Under a carrier's steel deck, four of these hold the stakes that keep logs aboard, so 600 are needed a year. Each fills the 144 mm from a deck rail's outer face to the deck's edge, welded to the rail and to the sheet above, and may hang no lower than the rail, 30 mm. A removable 25 mm square spigot enters 84 mm from the deck's edge and is held by an M8 screw from below, 50 mm in. On a 15° side slope each stake pushes outward with 510 N, 268 mm above the spigot, and the rear pair also rests on polyurethane buffers, 40 mm across and centred 19 mm from the rail, with 2 kN each.

A square spigot wants a square hole, and standard tube already has one. 30 × 30 × 2 mm tube in S355 is as deep as the rail and leaves 26 mm inside. The spigot slides in with 0.5 mm on each side and cannot turn. Such tube is welded along its length, and the bead inside can stand higher than that play, so the tube must be ordered with its inner bead removed.

The stake's push bends the tube with 510 N × 0.268 m = 137 Nm. At the weakest section, through the screw hole, the stress is about 92 MPa. The flat underside gives the buffers their landing.

Making it takes one saw cut at each end, at 144 mm, and one drilled hole. The hole is 9 mm and goes through the lower wall only, 22 mm outboard of the tube's middle. The screw pulls the spigot down onto that wall and takes up the play. The upper wall stays whole against the deck sheet.

CAD program (build123d, mm):

```python
"""Stake receiver."""

from build123d import *

CLEAR = {3: 3.4, 4: 4.5, 5: 5.5, 6: 6.6, 8: 9, 10: 11, 12: 13, 16: 16.5}
DECK_W = 600
RAIL_X = 136
RAIL_W = 40
RAIL_H = 30
RECEIVER_WALL, SPIGOT_SCREW_X = 2, 250
RECEIVER_L = DECK_W / 2 - RAIL_X - RAIL_W / 2
UP = (Align.CENTER, Align.CENTER, Align.MIN)


def box_section(plane, width, height, wall):
    with BuildSketch(plane) as section:
        RectangleRounded(width, height, 1.5 * wall)
        RectangleRounded(width - 2 * wall, height - 2 * wall, 0.5 * wall, mode=Mode.SUBTRACT)
    return section.sketch


RECEIVER_HOLE = SPIGOT_SCREW_X - (DECK_W - RECEIVER_L) / 2

with BuildPart() as receiver:
    extrude(box_section(Plane.YZ, RAIL_H, RAIL_H, RECEIVER_WALL), amount=RECEIVER_L / 2, both=True)
    with Locations((RECEIVER_HOLE, 0, -RAIL_H / 2)):
        Cylinder(CLEAR[8] / 2, RECEIVER_WALL, align=UP, mode=Mode.SUBTRACT)

result = receiver.part
```
